Design the fixed pivot on which a rover's suspension crank rocks.

Distances run from the outer face of the first support.
- Two aluminium supports, at 0 to 6 mm and 167 to 173 mm, have 12.2 mm holes in line.
- The crank turns on two plastic bushes of 12 mm bore, at 6.5 to 18.5 mm and 154.5 to 166.5 mm.
- It swings 12 degrees one way and 14 the other, constantly, in dust and occasional rain.
- The worst load is 1.2 kN on one bush, with the suspension on its stop.
- There are 10 mm free beyond each outer face. Past the second support the way is open along the axis, so that a pin can be drawn right out there.
- The pivot must come out with hand tools for a change of bushes.
- Yearly need: 12.

Plastic bushes last only on a smooth surface that doesn't rust, so the pin is 304 stainless, turned and then ground to 11.95 mm. That leaves 0.05 mm of play in the bushes.

Each bush sits close to its support, so bending is small: 1.2 kN × 9.5 mm between their middles is 11.4 N m. With a section modulus of 157 mm³ that makes 73 MPa. A 6 mm bore right through removes a quarter of the weight and only about 6% of the bending strength.

The pin is 181.6 mm long. A groove 1.3 mm wide and 10 mm in diameter near each end takes a retaining clip, 2.5 mm from the end. The grooves' inner edges are 174 mm apart, 0.5 mm clear of each support, so the clips go on without force. They lie outside the supports, where the pin isn't bent. Ends chamfered by 0.5 mm find the holes.

The model, in build123d:

```python
"""Crank pin. z = 0 is its end, 4.3 mm outside the first support's outer face."""

from build123d import *

LUG_Y = 252
PIN_D = 11.95
PIN_BORE = 6
PIN_GROOVE = 10
PIN_SLOT = 1.3
PIN_END = 2.5
PIN_CHAMFER = 0.5
PIN_PLAY = 0.5
FLOOR_T = 6
EAR_Y = 419
UP = (Align.CENTER, Align.CENTER, Align.MIN)


def half_section(points):
    """The half section of a turned piece, from (diameter, z)."""
    with BuildSketch(Plane.XZ, mode=Mode.PRIVATE) as sketch:
        Polygon(*[(d / 2, z) for (d, z), last in zip(points, [None, *points]) if (d, z) != last], align=None)
    return sketch.sketch


def groove(d, floor, z, width):
    return half_section([(floor, z), (d + 1, z), (d + 1, z + width), (floor, z + width)])


PIN_L = EAR_Y + FLOOR_T - LUG_Y + 2 * (PIN_PLAY + PIN_SLOT + PIN_END)

with BuildPart() as pin:
    Cylinder(PIN_D / 2, PIN_L, align=UP)
    chamfer(pin.edges().filter_by(GeomType.CIRCLE), PIN_CHAMFER)
    Hole(PIN_BORE / 2)
    for z in (PIN_END, PIN_L - PIN_END - PIN_SLOT):
        revolve(groove(PIN_D, PIN_GROOVE, z, PIN_SLOT), Axis.Z, mode=Mode.SUBTRACT)

result = pin.part
```
